A floor robot's start button needs a frame that glows, keeps the button from lifting out and fills the gap around it. Measure from the button's switch axis, y ahead, z up from the deck. The button is a rounded trapezium from y −20.6 to 19, half widths 7.6 and 14.6 mm; its face is at z 3.8, and a flange 1 mm wider has its top at z 2.2 and may rise 0.5. A cover plate lies over the deck from z 1.8 to 4.0. Its opening runs from its rear edge at y −22.4 (half width 12.5) to y 24.2 (half width 20.2, corner radius 6.7), and behind that edge a lid leaves a notch free back to y −36.5, half width 10.6 there. Light comes up through a 6 mm hole at y −26. Indoor use, thumb pressure, 60,000 a year.

The frame has to pass light, so I mould it in white ABS and keep it thin: a hollow 2.7 mm deep leaves a roof and walls of 1.3 mm. It reaches back to y −33.5, over the lamp.

It is 4 mm high, level with the cover plate, and 0.2 mm smaller all round than the plate's opening. No screw holds it. A flange 1.8 mm wide and 1.8 mm high fills the space between deck and plate, and is trapped there. The flange starts 3 mm inside the plate's rear edge, because behind that edge it would show and hold nothing.

The button's opening has 0.2 mm of play. The roof's underside lies at z 2.7, which gives the button its 0.5 mm of rise, and overlaps the button's flange by 0.8 mm. The outer top edge is rounded by 0.8 mm.

The part in build123d (millimetres):

```python
"""Bezel. White frame round the button, lit from below.

Origin on the floor under the robot's centre: the button's switch axis is at y = 78, the deck at z = 74."""

from math import copysign
from build123d import *

DRAFT = 0.6  # degrees
PLAY = 0.2  # between mouldings that fit or run
BODY_R, HEIGHT = 160.0, 78.0
DECK = 74.0
LID_T = 2.2
COVER_EDGE = 55.6
LID_UNDER = HEIGHT - LID_T
BEZEL = (44.5, 102.0, 10.4, 20.0, 6.5)  # rear y, front y, half width at each, corner radius
BUTTON = (57.4, 97.0, 7.6, 14.6, 5.5)
BUTTON_FLANGE = (75.1, 76.2)
BUTTON_FLOAT = 0.5  # the button rests on its switch, so far under the bezel's shoulder
BEZEL_ROOF = BUTTON_FLANGE[1] + BUTTON_FLOAT


def level(z):
    return Plane.XY.offset(z)


def extrude_drafted(source, amount, angle=DRAFT, mode=Mode.ADD):
    """Extrudes a sketch, or the one that waits in a builder, with its sides leaning in by angle."""
    waiting = isinstance(source, BuildPart)
    face = (source.pending_faces if waiting else source.faces())[0]
    base = Plane(face.center(), z_dir=face.normal_at() * copysign(1, amount))
    plain = extrude(None if waiting else source, amount, mode=Mode.PRIVATE)
    solids = [s.draft([f for f in s.faces() if abs(f.normal_at().dot(base.z_dir)) < 0.01], base, angle) if angle else s for s in plain.solids()]
    if mode != Mode.PRIVATE:
        add(solids, mode=mode)
    return Part() + solids


def span(x0, x1, y0, y1, mode=Mode.ADD):
    """A rectangle between its edges, in the open sketch."""
    Polygon((x0, y0), (x1, y0), (x1, y1), (x0, y1), align=None, mode=mode)


def shield(sizes, grow=0.0, z=0.0):
    """The rounded trapezium of the button and of what frames it."""
    rear, front, narrow, wide, radius = sizes
    with BuildSketch(level(z)) as outline:
        Polygon((-narrow, rear), (narrow, rear), (wide, front), (-wide, front), align=None)
        fillet(outline.vertices(), radius)
        if grow:
            offset(amount=grow)
    return outline.sketch


with BuildPart() as bezel:
    extrude_drafted(shield(BEZEL, 0, DECK), HEIGHT - DECK)
    fillet(bezel.edges().group_by(Axis.Z)[-1], 0.8)
    with BuildSketch(level(DECK)):
        add(shield(BEZEL, 1.8))
        span(-BODY_R, BODY_R, 0, COVER_EDGE + 3, Mode.SUBTRACT)
    extrude(amount=LID_UNDER - DECK)
    extrude(shield(BEZEL, -1.3, DECK), BEZEL_ROOF - DECK, mode=Mode.SUBTRACT)
    extrude(shield(BUTTON, PLAY, DECK), HEIGHT - DECK, mode=Mode.SUBTRACT)

result = bezel.part
```
